- Job: let a two-roller bogie rock 4 degrees each way on a fixed rod inside a track, and keep its two side plates in place.
- Rod: stainless, 10 mm across.
- Side plates: 3 mm thick, with 13.7 mm holes. Their inner faces are 64 mm apart.
- Two clips on the rod, 16 mm across, stand 71.5 mm apart and bound the bogie sideways. They must not pinch the plates.
- Load: 172 N across the rod, when half of the 35 kg robot stands on one bogie.
- Water and grit get in, and nobody will grease it.
- Yearly need: 800.

Slow rocking, a light load and no grease call for a plain plastic bearing. I choose acetal, which runs dry on stainless and hardly swells in water. It is turned from 16 mm rod and drilled from both ends, since a 71 mm hole from one side would wander.

The bore is 10.2 mm, which leaves room for a little grit and swelling. Pressure on the rod is only 172 / (10 × 71) = 0.24 MPa.

The middle is 16 mm across and 64 mm long, and its shoulders hold the plates apart. The ends step down to 13.5 mm to enter the plates' holes, where the load gives 172 / (2 × 3 × 13.5) = 2.1 MPa.

Each end is 3.5 mm long in a 3 mm plate. The clips therefore meet the bush and not the plates, and the bogie stays free to rock. Chamfers of 0.3 mm ease it onto the rod.

The model, in FreeCAD:

```python
"""Bogie bush."""

import FreeCAD as App
import Part
from FreeCAD import Vector

LEAD = 0.3  # lead-in chamfer
ROD_D = 10
BOGIE_W = 64
BUSH_D, BUSH_END, BUSH_L, BUSH_PLAY = 16, 13.5, 71, 0.2


def spin(profile):
    """Revolves a profile of (diameter, z) about z."""
    points = [Vector(d / 2, 0, z) for d, z in profile]
    face = Part.Face(Part.makePolygon(points + points[:1]))
    return face.revolve(Vector(0, 0, 0), Vector(0, 0, 1), 360)


def make_bogie_bush():
    end, shoulder = BUSH_L / 2, BOGIE_W / 2
    bore_d = ROD_D + BUSH_PLAY
    return spin([
        # stepped outside, all outer corners are chamfered
        (BUSH_END - 2 * LEAD, -end),
        (BUSH_END, -end + LEAD),
        (BUSH_END, -shoulder),
        (BUSH_D - 2 * LEAD, -shoulder),
        (BUSH_D, -shoulder + LEAD),
        (BUSH_D, shoulder - LEAD),
        (BUSH_D - 2 * LEAD, shoulder),
        (BUSH_END, shoulder),
        (BUSH_END, end - LEAD),
        (BUSH_END - 2 * LEAD, end),
        # bore right through, with a chamfer at both mouths
        (bore_d + 2 * LEAD, end),
        (bore_d, end - LEAD),
        (bore_d, -end + LEAD),
        (bore_d + 2 * LEAD, -end),
    ])


result = make_bogie_bush()
Part.show(result)
```
